Inside an oil-filled chain case on a robot joint, a spring pushes a slider between two pivoted nylon blades, which bow both strands of the chain outward. With x from the driven shaft's axis along the case and heights from its floor, the slider starts with its centre at x 60 mm, where each blade has a hollow of 14 mm radius, and travels 18.5 mm; a groove in the floor, 6 mm wide and 2.2 mm deep, guides it and ends at x 87 mm to stop it; the lid lies 11 mm above the floor, and the spring's seat ends at x 47.5 mm. The spring is 8 mm across, presses with 52 N and needs its front end at x 69 mm; 400 sliders are needed a year.

The slider must push both blades equally and never jam. A round nose of 14 mm radius fits their hollows at the start and then slides along their ramps. The back is cut flat 8.5 mm behind the centre; a full circle would run into the spring's seat, and this leaves 4 mm.

A tongue 5.9 mm wide, 2 mm high and 17 mm long keeps it straight in the groove. Its front starts at x 68.5 mm, so it meets the groove's end after exactly 18.5 mm. The body is 10.7 mm high, with 0.3 mm free under the lid.

An 8.5 mm blind bore takes the spring to x 69 mm and leaves 5 mm of nose in front. The walls above and below are only 1.1 mm, but the spring presses on the bore's end, not on them. Acetal slides well on nylon and aluminium and stands the oil. It is milled from plate.

The part in FreeCAD (millimetres):

```python
"""Arm wedge."""

import math

import FreeCAD as App
import Part
from FreeCAD import Vector

# A spring drives a guided wedge between two pivoted blades. Both strands bow alike, so that no slack can change sides.
pivot = (46, 14)  # from the gear head's axis
height = 10.7
nose = 14  # radius of the wedge
tongue = (6, 2, 0.1)  # guides the wedge: width, height, play
spring = (8, 1.1, 32, 76)  # outside, wire, coils, free length
spring_ends = (30, 69)

wedge_x = pivot[0] + nose
spring_length = spring_ends[1] - spring_ends[0]
spring_bore = spring[0] + 0.5

WEDGE_TAIL = 8.5
TONGUE_CORNER = 2.5


def wedge_tongue():
    width = tongue[0] - tongue[2]
    box = Part.makeBox(2 * WEDGE_TAIL, width, tongue[1], Vector(wedge_x - WEDGE_TAIL, -width / 2, -tongue[1]))
    corners = [e for e in box.Edges if e.BoundBox.ZLength > tongue[1] / 2]
    return box.makeFillet(TONGUE_CORNER, corners)


def wedge_plan():
    tail_x = wedge_x - WEDGE_TAIL
    tail_y = math.sqrt(nose**2 - WEDGE_TAIL**2)
    start, end = Vector(tail_x, -tail_y, 0), Vector(tail_x, tail_y, 0)
    arc = Part.Arc(start, Vector(wedge_x + nose, 0, 0), end).toShape()
    tail = Part.LineSegment(end, start).toShape()
    return Part.Face(Part.Wire([arc, tail]))


def spring_room():
    return Part.makeCylinder(spring_bore / 2, spring_length, Vector(spring_ends[0], 0, height / 2), Vector(1, 0, 0))


slider = wedge_plan().extrude(Vector(0, 0, height))
slider = slider.fuse(wedge_tongue()).removeSplitter()
slider = slider.cut(spring_room())

result = slider
Part.show(result)
```
